- Closes the air room around the thin piston of a 2 to 20 µL hand pipette.
- Piston: polished stainless, 1.28 mm across. It slides up to 22 mm, dry; nobody will renew grease. Friction may take 2.6 N at most.
- Below lies the shaft. Datum: the flat floor of its chamber, which is 11.5 mm across. A cone sinks into this floor, 5.6 mm across at the top and 30° to the axis.
- An FKM O-ring, 2 mm bore and 1.5 mm cord, closes the cone at 15 to 25% squeeze.
- Above, a flat retainer with a 1.4 mm hole presses down with 3 to 7 N from a spring. Its face stands 1.2 mm above the floor.
- The shaft comes off for steaming. The seal stays on the piston, at room temperature, and meets sample vapour.
- 30,000 a year.

A dry piston and little friction call for a slippery plastic that touches the steel over a very short length. I take UHMW-PE. It hardly flows in a mould, so the seal is turned from bar.

- **Land:** 0.3 mm long, bored 1.25 mm with +0.025 mm tolerance. On a 1.28 mm piston that is 0.005 to 0.03 mm tight.
- **Relief:** above the land the bore is 1.3 mm, so only the land is tight. That leaves just 0.02 mm of play, so the drawing gives this bore its own tolerance, +0.05 mm and nothing below. A general ±0.05 mm would allow 1.25 mm, and the piston would be tight over 1.6 mm instead of 0.3 mm. A countersink leads the piston in.
- **Sleeve:** 2.2 mm across and 0.9 mm long. It stretches the O-ring by 10%, which thins the cord to about 1.47 mm. The shaft's cone, now 5.64 mm across at its mouth, squeezes this to 1.26 mm, which is only 14% and misses the 15% asked. I therefore ask the shaft's designer for a mouth of 5.55 mm before parts are made: that squeezes the cord to 1.23 mm, or 16%.
- **Ring over land:** with the smaller mouth the cord's centre lies 0.61 mm below the flange, and the land runs from 0.6 to 0.9 mm. The ring therefore also presses the land onto the piston as it wears. The wall there is only 0.475 mm, thin enough to follow.
- **Flange:** 8 mm across and 1.2 mm thick. It spans the cone's mouth and takes the retainer's push.

The model, in CadQuery:

```python
"""Seal. The O-ring is stretched over the thin sleeve, right on the land. The spring above the retainer wedges the ring into the shaft's cone until the flange meets the chamber's floor (z = 0); from there the ring's own squeeze follows creep and wear."""

import cadquery as cq

SEAL_D, SEAL_FLANGE, SLEEVE_D, SLEEVE_L, SEAL_BORE, SEAL_RELIEF, SEAL_LAND, SEAL_LEAD = 8, 1.2, 2.2, 0.9, 1.25, 1.3, 0.3, 0.5


bore, relief, land = SEAL_BORE / 2, SEAL_RELIEF / 2, SEAL_LAND - SLEEVE_L  # on the drawing: land's bore +0.025/0, relief's bore +0.05/0
seal = (
    cq.Workplane("XZ")
    .polyline([(bore, land), (bore, -SLEEVE_L), (SLEEVE_D / 2, -SLEEVE_L), (SLEEVE_D / 2, 0), (SEAL_D / 2, 0), (SEAL_D / 2, SEAL_FLANGE),
               (relief + SEAL_LEAD, SEAL_FLANGE), (relief, SEAL_FLANGE - SEAL_LEAD), (relief, land + 0.6 * (relief - bore))])
    .close()
    .revolve(360, (0, 0), (0, 1))
)

result = seal
```
